A robot thumb's first segment is a housing round its bending drive, split along the middle plane. Design one half, 400 a year.

Origin on the root axle, in the split; z along the thumb, x toward the object, distances sideways from the split.
- Axles of 3 mm at z = 0 and z = 50. Their heads seat 9.5 mm out, and they must be held tight here; for 1.3 mm under the head they are 3.02 mm across.
- Drive: 10.8 mm thick, 24.8 deep, 33 long, edges rounded by 4 mm. It rocks on an ear, 2.97 mm across, at x = 9.3, z = 13.6, reaching 8.2 mm out, in a bush 4.02 mm outside and 2.2 mm long. The ear bears 75 N at most.
- A 2.5 mm link pin at x = -5.6, z = 53.1 is held here.
- A link moves along the drive's side between 5.5 and 7.3 mm out.
- A 2.5 mm pin must go in from outside at x = 9, z = -1 after assembly, and be shut in.
- The thumb's mount and its next segment turn on the axles, between the halves, with necks 11 mm wide.
- An M1.6 screw comes from the other half at x = -7.4, z = 4.3.
- A glued pad covers the front of both halves from z = 3.5 to 41, sunk 0.35 mm.
- Up to 12 mm out, from x = -14 to 18.

The drive nearly fills the segment, so the walls get what is left. The room is 5.65 mm deep, 0.25 clear of the drive's flank and 0.15 of the necks. Where the drive's edges are rounded the room steps inward with them, which keeps metal at the corners of the housing.

I mill it from 6061 from both sides; an open half lets the cutter reach the whole room. A deeper pocket, to 7.3 mm, gives the side link its way.

The axles' bores are 3 mm, 0.02 tight under the heads, with 5 mm recesses from 9.5 mm out for their heads. A round boss, 16 mm across, carries the outer axle and ends 10.9 mm from the split. The link pin is pressed into 2.48 mm. The ear's bush sits in a 4 mm hole and bears 75 / (3 × 2.2) = 11 MPa.

The late pin goes in through an M3 thread, its core drilled to 2.55 mm to let the pin pass, and a set screw shuts it. One M1.6 thread near the root takes the screw from the other half; the axles clamp the rest.

The model, in CadQuery:

```python
"""Thumb root inner."""

import math
import cadquery as cq

SLOT = 1.65
AXLE = 3
PIN = 2.5
PIN_SEAT = PIN - 0.02
LEAD_IN = 0.3
THUMB_SEAT = 9.5
SEAM_GROOVE = 0.8
THUMB_KNUCKLE = (0, 50)
THUMB_EARS = (9.3, 13.6)
THUMB_ANCHOR = (-5.6, 53.1)
ROOT_SCREW, ROOT_ROOM, LINK_ROOM, DISC = (-7.4, 4.3), 5.65, 7.3, 8
ROOT_SEAT = -5.2
ROOT_PAD_SUNK, DISC_FACE, DISC_SEAM = 0.35, 10.9, 9.5
ROOT_LEDGES = [(-10.4, 14.95, 3), (-9.6, 14.25, 4.2)]  # the room steps round the drive's edges, to keep a wall there: back, front, y
ROOT = [(-8, -6, 12.5, 9.8, 3, 3.5, 3.5, 0), (2, -10.6, 15.9, 10.4, 2.5, 3.1, 3.2, 0), (9, -11.7, 16.7, 10.6, 2.5, 2.8, 3, 0),
        (24, -12, 16.8, 10.7, 2.5, 2.6, 2.9, 0), (42, -11.8, 16.7, 10.5, 2, 3.3, 3, 0), (53, -10.4, 14, 10, 1, 4.6, 3, 0), (63, -6.2, 10, 8.5, 1, 3.6, 3, 0)]
PIN_DOOR = (9, -1)


def outline(plane, *corners):
    """A band drawn on a workplane anticlockwise round corners (u, v) and circles (u, v, radius); a negative radius is a hollow."""
    stops = [(c[0], c[1], c[2] if len(c) > 2 else 0) for c in corners]

    def rim(stop, angle):
        u, v, r = stop
        return u + r * math.cos(angle), v + r * math.sin(angle)

    outs = []  # the angle at which each straight run faces outward
    for a, b in zip(stops, stops[1:] + stops[:1]):
        du, dv = b[0] - a[0], b[1] - a[1]
        outs.append(math.atan2(dv, du) - math.pi / 2 + math.asin((a[2] - b[2]) / math.hypot(du, dv)))
    wire = plane.moveTo(*rim(stops[0], outs[-1]))
    for stop, following, before, after in zip(stops, stops[1:] + stops[:1], outs[-1:] + outs, outs):
        r = stop[2]
        if r:
            turn = math.copysign(math.copysign(1, r) * (after - before) % math.tau, r)
            wire = wire.threePointArc(rim(stop, before + turn / 2), rim(stop, after))
        wire = wire.lineTo(*rim(following, after))
    return wire.close()


def slab(start, end, *corners):
    """Extrudes an outline, drawn in (x, z), along y."""
    return outline(cq.Workplane("XZ", origin=(0, start, 0)), *corners).extrude(start - end)


def disc(at, d, start, end):
    """A round along y, at a point (x, z)."""
    return cq.Workplane("XZ", origin=(at[0], start, at[1])).circle(d / 2).extrude(start - end)


def even(rows, count):
    """Rows at even steps, on curves that pass through the given ones and never overshoot them."""
    steps = [math.hypot(b[0] - a[0], max(abs(v - u) for u, v in zip(a[1:4], b[1:4]))) for a, b in zip(rows, rows[1:])]
    rates = [[(v - u) / h for u, v in zip(a, b)] for a, b, h in zip(rows, rows[1:], steps)]
    slopes = [rates[0], *([2 * p * q / (p + q) if p * q > 0 else 0 for p, q in zip(a, b)] for a, b in zip(rates, rates[1:])), rates[-1]]
    for i in range(count):
        s, k = i * sum(steps) / (count - 1), 0
        while k < len(steps) - 1 and s > steps[k]:
            s, k = s - steps[k], k + 1
        t, h = s / steps[k], steps[k]
        yield [(1 + 2 * t) * (1 - t) ** 2 * a + t * (1 - t) ** 2 * h * p + t * t * (3 - 2 * t) * b + t * t * (t - 1) * h * q
               for a, b, p, q in zip(rows[k], rows[k + 1], slopes[k], slopes[k + 1])]


def girth(row, count):
    """Evenly spaced points round one row of a sculpted body."""
    z, back, front, half, mid, full_back, full_front, flat = row
    turns = [k * math.pi / 120 for k in range(61)]
    side = [(mid + (back - mid) * abs(math.cos(t)) ** (2 / full_back), -half * math.sin(t) ** (2 / full_back)) for t in turns]
    side += [(mid + (front - mid) * math.sin(t) ** (2 / full_front), -flat - (half - flat) * abs(math.cos(t)) ** (2 / full_front)) for t in turns[1:]]
    side += [(front, -flat * (1 - k / 20)) for k in range(1, 21)]
    fine = [cq.Vector(x, y, z) for x, y in side + [(x, -y) for x, y in side[-2::-1]]]
    run = [0]
    for a, b in zip(fine, fine[1:]):
        run.append(run[-1] + (b - a).Length)
    points = []
    for k in range(count):
        s = run[-1] * ((k + 3) % count) / count
        i = sum(r <= s for r in run) - 1
        points.append(fine[i] + (fine[i + 1] - fine[i]) * ((s - run[i]) / (run[i + 1] - run[i])))
    return points


def sculpted(rows, inset=0, around=24, along=14):
    """A smooth body along z through rows; with inset, the body that lies so far under its surface."""
    grid, wires = [girth(row, around) for row in even(rows, along)], []
    for j, ring in enumerate(grid):
        points = []
        for i, point in enumerate(ring):
            normal = (ring[(i + 1) % around] - ring[i - 1]).cross(grid[min(j + 1, along - 1)][i] - grid[max(j - 1, 0)][i]).normalized()
            level = cq.Vector(normal.x, normal.y, 0)
            points.append(point - level * (inset / level.Length ** 2))
        wires.append(cq.Wire.assembleEdges([cq.Edge.makeSpline(points, periodic=True, parameters=list(range(around + 1)))]))
    return cq.Workplane(obj=cq.Solid.makeLoft(wires))


def axle_hole(at, seat):
    """A bore along y with a lead-in at its seat, and a wider round outside the seat."""
    return (
        cq.Workplane("XY", origin=(at[0], 0, at[1]))
        .polyline([(0, 0), (AXLE / 2, 0), (AXLE / 2, LEAD_IN - seat), (AXLE / 2 + LEAD_IN, -seat), (2.5, -seat), (2.5, -14), (0, -14)])
        .close()
        .revolve(360, (0, 0, 0), (0, 1, 0))
    )


pad_recess = slab(-16, 16, (7.5, 9.5, 6), (30, 3.5), (30, 41), (8.5, 32, 9)).cut(sculpted(ROOT, ROOT_PAD_SUNK))

half = (
    sculpted(ROOT)
    .cut(pad_recess)
    .intersect(slab(0, -14, (1, -2, 4.6), (9.6, -3.2, 3), (20, 7), (20, 44.4), (8.3, 45.7, -1.3), (7.4, 47.2), (-4.7, 54.8), (-4.7, 61), (-20, 61), (-20, 4)))
    .cut(disc(THUMB_KNUCKLE, 2 * (DISC + SEAM_GROOVE), -DISC_SEAM, -DISC_FACE))
    .union(disc(THUMB_KNUCKLE, 2 * DISC, -ROOT_ROOM, -DISC_FACE).faces("<Y").chamfer(LEAD_IN))
)

room = slab(0, -ROOT_ROOM, (-6, -12), (20, -12), (20, 3.6), (13.4, 3.6), (13.4, 6), (13.9, 8.3, 1.2), (15.4, 66), (-5.6, 66), (-5.6, 58), (*THUMB_ANCHOR, -2.4),
            (-8.2, 49.2, 1.5), (-9.7, 44), (-9.6, 41.6, 1.2), (-9.2, 8, 1.2), (ROOT_SEAT, 6.8), (ROOT_SEAT, 1))
for back, front, y in ROOT_LEDGES:
    room = room.cut(slab(-y, -9, (-20, 6), (back, 6), (back, 50), (-20, 50)))
    room = room.cut(slab(-y, -9, (front, 6), (20, 6), (20, 50), (front, 50)))

half = (
    half.cut(room)
    .cut(slab(0, -SLOT, (*THUMB_ANCHOR, 2.5), (-7, 49), (0, 49), (0, 60), (-5, 60)))
    .cut(slab(0, -LINK_ROOM, (8.7, -3.1, 2.6), (9, 2, 2.6), (*THUMB_EARS, -3.1), (-4.4, 44.2, 2.4), (-7, 48, 2.4), (3.2, 8.6, 2)))
    .cut(disc(THUMB_EARS, 4, 0, -12))
)
for at in ((0, 0), THUMB_KNUCKLE):
    half = half.cut(axle_hole(at, THUMB_SEAT))

half = (
    half.cut(disc(THUMB_ANCHOR, PIN_SEAT, 0, -4.7))
    .cut(disc((-5, THUMB_KNUCKLE[1]), 1.2, -DISC_FACE, 0.8 - DISC_FACE))
    .cut(disc(ROOT_SCREW, 1.6, 0, -12))
    # the late pin goes in here, once the finished thumb stands on its mount
    .cut(disc(PIN_DOOR, 3, 0, -12))
)

result = half
```
